Please design the piece that keeps the right side of a sliding door from being pulled out of its guide.

The door rises 12.6° on an arc; all radii and angles are about that arc's centre. Its right wall is 4 mm acrylic, with its rear edge at radius 684 mm, and at that edge it spans −5.35° to 9.9° when shut. Your piece sits on this wall's inner face and runs in a track in a fixed acetal guide. The track lies between radii 691.5 and 697.8 mm, is 2.8 mm deep from the wall's face, and runs from −5.2° to 22.7°.

A 100 N pull on the door's grip puts about 50 N on this side, toward larger radii. The door is opened by hand several times a day and wiped with water-based disinfectant. We make 400 doors a year.

I use a curved strip of cast acrylic, the same material as the wall. It bonds well and expands with it, and no screw head has to find room in a 2.8 mm track.

The strip lies between radii 692.5 and 697.5 mm. That leaves 0.3 mm on the outer side, so a pull is taken up almost at once, and 1 mm on the inner side, where nothing has to bear. It is 2.5 mm thick and clears the track's floor by 0.3 mm. Cast sheet sold as 2.5 mm may be some 0.6 mm thicker or thinner, and at 3.1 mm the strip would not enter the track. So gauge the sheet before cutting, and use only what measures 2.3 to 2.6 mm; that leaves at least 0.2 mm.

It spans −5° to 9.8°, nearly the whole wall, about 180 mm. Shut or fully raised, all of it stays in the track, and the 50 N is spread over a bond of some 900 mm². A short hook would load one spot of the wall.

Laser cutting from flat sheet gives the arc directly, with no tool and no bending.

The part in CadQuery (millimetres):

```python
"""Door runner, drawn with the door shut.

The arc's centre lies at y = 820, z = 180, and angles count upward from the horizontal on its -y side.
The wall's inner face lies at x = 309.
"""

from math import cos, radians, sin
import cadquery as cq

ARC_Y, ARC_Z = 820, 180  # centre of the door's arc
DOOR_T = 4
DOOR_RIGHT = 313
RUNNER_R, RUNNER_W, RUNNER_T, RUNNER_SPAN = 695, 5, 2.5, (-5, 9.8)


def on_arc(radius, angle):
    """y and z of a point given by radius and angle about the arc's centre."""
    return ARC_Y - radius * cos(radians(angle)), ARC_Z + radius * sin(radians(angle))


WING_FACE = DOOR_RIGHT - DOOR_T

r0, r1 = RUNNER_R - RUNNER_W / 2, RUNNER_R + RUNNER_W / 2
a0, a1 = RUNNER_SPAN
middle = (a0 + a1) / 2

runner = (
    cq.Workplane("YZ")
    .workplane(offset=WING_FACE - RUNNER_T)
    .moveTo(*on_arc(r0, a0))
    .threePointArc(on_arc(r0, middle), on_arc(r0, a1))
    .lineTo(*on_arc(r1, a1))
    .threePointArc(on_arc(r1, middle), on_arc(r1, a0))
    .close()
    .extrude(RUNNER_T)
)

result = runner
```
